The upper end of a rack's long sheet-metal door hangs on this lever, which swings it outward about a 3 mm vertical pin until the door's lip, 80.5 mm ahead of the pin and 26 mm inside it, has come to less than 14.5 mm inside, where plates pass. The door's outer face lies 13 mm inside the pin, from 70.8 to 82 mm ahead, with holes for two M2 screws 75 mm ahead, 7 mm above and below the middle. The lever moves in a slot 26 mm high whose floor is 8 mm inside the pin near it and 2.5 mm inside from 11 to 69.5 mm ahead, where it ends, and nothing but this lever and one with the same tail at the lower end stops the door as it opens; a hand moves it, and 1,200 levers are made yearly, for left and right doors alike.

The lever is an L milled from 6061: an arm 7.5 mm thick along the slot, and a foot that reaches 11 mm further inward to stand on the door. It is symmetrical about its middle height, so the same piece turned over fits the other side.

At 25.6 mm high it has 0.2 mm of play above and below. The pin's hole is 3.05 mm, a running fit over the full height, which keeps a long door from sagging.

The tail is the stop. Its corner lies 12 mm behind the pin and 5.6 mm inside it, and meets the slot's floor after 12°. By then the lip is 8.5 mm inside the pin's line, 6 mm clear of the plates. Behind the pin the outer corner is rounded to 10.5 mm.

Two blind M2 threads in the foot take the door's screws with 4.5 mm of engagement, so nothing shows outside.

The model, in FreeCAD:

```python
"""Upper lever. Swings a door about the hinge pin; its tail is the stop.

The origin lies on the rack's axis, at the lever's middle height; the pin stands at x = -37, y = 79. Ahead is +x, inside is -y.
"""

import math
import FreeCAD as App
import Part
from FreeCAD import Vector

UP = Vector(0, 0, 1)
LEFT = Vector(0, -1, 0)
PITCH = {2: 0.4, 2.5: 0.45, 3: 0.5, 4: 0.7, 5: 0.8, 6: 1}
SHEET = 1.5  # skins, rack walls and doors; also their inner bend radius
BORE_X, BORE_Y = 43.5, 64.5  # ANSI/SLAS 1-2004 microplate, 127.76 x 85.48, with play
RACK_X = BORE_X + SHEET
RACK_WALL_Y = BORE_Y + SHEET
DOOR_X = 33
DOOR_SCREW_X = 38
LEVER_H = 26
HINGE_PIN = (-37, 79)
LEVER_Y, LEVER_TAIL, DOOR_SCREW_Z = (77, 84.5), (-49, 73.4), (-7, 7)


def outline(corners, z):
    """A face at height z through corners (u, v), or (u, v, radius) where they are rounded."""
    points = [Vector(c[0], c[1], z) for c in corners]
    runs = []
    for i, corner in enumerate(corners):
        p = points[i]
        if len(corner) == 2:
            runs.append([p])
            continue
        radius = corner[2]
        back = (points[i - 1] - p).normalize()
        ahead = (points[(i + 1) % len(points)] - p).normalize()
        half = back.getAngle(ahead) / 2
        reach = radius / math.tan(half)
        middle = (back + ahead).normalize() * (radius / math.sin(half) - radius)
        runs.append([p + back * reach, p + middle, p + ahead * reach])

    edges = []
    for i, run in enumerate(runs):
        if len(run) == 3:
            edges.append(Part.Arc(*run).toShape())
        edges.append(Part.LineSegment(run[-1], runs[(i + 1) % len(runs)][0]).toShape())
    return Part.Face(Part.Wire(edges))


def tap(body, points, way, size, engaged):
    """Blind threads for a screw that enters so far, with the tap drill's run-out and point."""
    core, thread = size - PITCH[size], round(engaged + 1.7 * PITCH[size], 1)
    pilot = round(thread + 2 * PITCH[size], 1)
    tip = core / 2 / math.tan(math.radians(70))
    inward = way * -1
    for point in points:
        body = body.cut(Part.makeCylinder(size / 2, thread, point, inward))
        drilled = Part.makeCylinder(core / 2, pilot - thread, point + inward * thread, inward)
        drilled = drilled.fuse(Part.makeCone(core / 2, 0, tip, point + inward * pilot, inward))
        body = body.cut(drilled)
    return body


inner, outer = LEVER_Y
plan = [(RACK_X, RACK_WALL_Y), (RACK_X, outer, 2), (LEVER_TAIL[0], outer, 10.5), LEVER_TAIL, (-33, LEVER_TAIL[1], 4), (-29, inner, 4), (DOOR_X + 1.5, inner, 3.2), (DOOR_X + 1.5, RACK_WALL_Y)]
half_height = LEVER_H / 2 - 0.2
part = outline(plan, -half_height).extrude(UP * (2 * half_height))
part = part.cut(Part.makeCylinder(3.05 / 2, LEVER_H, Vector(*HINGE_PIN, -LEVER_H / 2), UP))
part = tap(part, [Vector(DOOR_SCREW_X, RACK_WALL_Y, z) for z in DOOR_SCREW_Z], LEFT, 2, 4.5)

result = part.removeSplitter()
Part.show(result)
```
